Our dry bath incubator needs a face for its control panel that names the keys, keeps out water and 70% ethanol, and lets gloved fingers press each key with at most 5 N; we build 1,500 a year. In mm from the display's centre, it lies in a 1.2 deep recess with sides arced through (±78.8, 30.3), (±81.3, −5) and (±74.7, −50.3), its foot arced to (0, −52.8), and corners R13.3 above and R18.3 below; a flush clear pane, 80×38 about (0, 8), covers the 67×15.5 display opening and five 4.4 square lamp openings, 15 apart at y = 24. The 1 N switches stand 0.05 above the recess floor: at (±58, 4) and (±58, −28.5) in reliefs 23.5×13, at (±15, 16) and (±30, 16) in two of 28×13 about (±22.5, 15), and in pairs at y = −23 and −34, x = 0 and ±23, in reliefs 13×25.5.

Each switch takes 1 N of the 5 N allowed, so bending the film may add 4 N. I chose 0.254 mm polycarbonate, printed, formed hot over a simple tool, then routed. Thicker film would be harder to press; polyester would flex for longer, but I accept the shorter life for the simple forming.

Flat film would rest on the switches, which stand 0.05 mm proud. Pads raised 0.3 mm leave 0.25 mm of play. Tolerances can use that up, so every key needs testing. The pads' 45° sides keep 0.254 × cos 45° = 0.18 mm of film.

Eleven pads serve 14 switches: four 10 mm discs, four 20.5 × 10 mm and three upright 22.5 × 10 mm. Each upright pad covers two switches, because separate 10 mm pads 11 mm apart would leave only 1 mm of film to flex between them.

The outline clears the recess by 0.3 mm. The 66 × 13.5 mm window and 2.5 mm lamp holes hide the edges of the larger openings behind; the pane, glued to the film round them, closes them against splashes. The film is glued to the recess floor too, but lies free over the reliefs. The window's corners are rounded to R1, for a 2 mm cutter, because a router can't cut them sharp.

The part in FreeCAD (millimetres):

```python
"""Overlay."""

import math

import FreeCAD as App
import Part
from FreeCAD import Vector


def pairs(*spots):
    """Each spot and its mirror image across the middle."""
    return [(side * x, y) for x, y in spots for side in (-1, 1)]


OVERLAY_HALF, OVERLAY_TOP, OVERLAY_BOTTOM, EMBOSS = 81, 30, -52.5, 0.3
FILM = 0.254
VIEW_W, VIEW_H, VIEW_R = 66, 13.5, 1  # corners for a 2 mm cutter
KEY_W = 10
KEY_L = 20.5
ARROW_L = 22.5
ZONE_PITCH, ZONE_V, LAMP_V = 15, 16, 24
SIDE_U, UPPER_V, LOWER_V, ARROW_PITCH = 58, 4, -28.5, 23
LAMP_D = 2.5
ZONE_KEYS = pairs((2 * ZONE_PITCH, ZONE_V), (ZONE_PITCH, ZONE_V))
WORD_KEYS = pairs((SIDE_U, UPPER_V), (SIDE_U, LOWER_V))
ARROW_KEYS = [(k * ARROW_PITCH, LOWER_V) for k in (-1, 0, 1)]
LAMPS = [(k * ZONE_PITCH, LAMP_V) for k in range(-2, 3)]
UP = Vector(0, 0, 1)


def flip(p):
    return Vector(-p.x, p.y, p.z)


def corner_arc(centre, radius, start_dir, end_dir):
    """Start, middle and end of a rounded corner, from the directions of its ends."""
    middle_dir = (start_dir + end_dir).normalize()
    return [centre + d * radius for d in (start_dir, middle_dir, end_dir)]


def overlay_plan():
    top = Vector(OVERLAY_HALF - 2.5, OVERLAY_TOP, 0)
    bottom = Vector(OVERLAY_HALF - 6.5, OVERLAY_BOTTOM + 2.5, 0)
    side_mid = Vector(OVERLAY_HALF, -5, 0)
    bottom_mid = Vector(0, OVERLAY_BOTTOM, 0)
    side = Part.Circle(top, side_mid, bottom)
    base = Part.Circle(flip(bottom), bottom_mid, bottom)

    # top corner: between the straight top and the side arc
    r = 13
    y = OVERLAY_TOP - r
    x = side.Center.x + math.sqrt((side.Radius - r) ** 2 - (y - side.Center.y) ** 2)
    centre = Vector(x, y, 0)
    t1, t2, t3 = corner_arc(centre, r, Vector(0, 1, 0), (centre - side.Center).normalize())

    # bottom corner: between the side arc and the bottom arc
    r = 18
    a, b = side.Radius - r, base.Radius - r
    between = base.Center - side.Center
    dist = between.Length
    u = between * (1 / dist)
    along = (a ** 2 - b ** 2 + dist ** 2) / (2 * dist)
    across = math.sqrt(a ** 2 - along ** 2)
    centre = side.Center + u * along + Vector(u.y, -u.x, 0) * across
    b1, b2, b3 = corner_arc(
        centre, r, (centre - side.Center).normalize(), (centre - base.Center).normalize()
    )

    outline = [
        Part.LineSegment(flip(t1), t1),
        Part.Arc(t1, t2, t3),
        Part.Arc(t3, side_mid, b1),
        Part.Arc(b1, b2, b3),
        Part.Arc(b3, bottom_mid, flip(b3)),
        Part.Arc(flip(b3), flip(b2), flip(b1)),
        Part.Arc(flip(b1), flip(side_mid), flip(t3)),
        Part.Arc(flip(t3), flip(t2), flip(t1)),
    ]
    return Part.Face(Part.Wire([curve.toShape() for curve in outline]))


def long_key(length):
    """A slot-shaped pad along x with 45 degree flanks, its base centred on the origin."""
    r = KEY_W / 2
    reach = length / 2 - r
    end = Part.makeCone(r, r - EMBOSS, EMBOSS, Vector(0, 0, 0), UP, 180)
    right = end.rotated(Vector(0, 0, 0), UP, -90).translated(Vector(reach, 0, 0))
    left = right.rotated(Vector(0, 0, 0), UP, 180)
    section = Part.makePolygon([
        Vector(-reach, -r, 0),
        Vector(-reach, r, 0),
        Vector(-reach, r - EMBOSS, EMBOSS),
        Vector(-reach, -r + EMBOSS, EMBOSS),
        Vector(-reach, -r, 0),
    ])
    middle = Part.Face(section).extrude(Vector(2 * reach, 0, 0))
    return middle.fuse([left, right]).removeSplitter()


def key_pads(height):
    """The embossed pads, standing on `height`."""
    pads = [
        Part.makeCone(KEY_W / 2, KEY_W / 2 - EMBOSS, EMBOSS, Vector(x, y, height))
        for x, y in ZONE_KEYS
    ]
    for spots, length, angle in ((WORD_KEYS, KEY_L, 0), (ARROW_KEYS, ARROW_L, 90)):
        key = long_key(length).rotated(Vector(0, 0, 0), UP, angle)
        pads += [key.translated(Vector(x, y, height)) for x, y in spots]
    return pads


def overlay_blank():
    blank = overlay_plan().extrude(Vector(0, 0, FILM))
    view = Part.makeBox(VIEW_W, VIEW_H, FILM + 2, Vector(-VIEW_W / 2, -VIEW_H / 2, -1))
    upright = [edge for edge in view.Edges if edge.BoundBox.ZLength > FILM]
    openings = [view.makeFillet(VIEW_R, upright)]
    openings += [Part.makeCylinder(LAMP_D / 2, FILM + 2, Vector(x, y, -1)) for x, y in LAMPS]
    return blank.cut(openings)


overlay = overlay_blank().fuse(key_pads(FILM)).cut(key_pads(0))

result = overlay.removeSplitter()
Part.show(result)
```
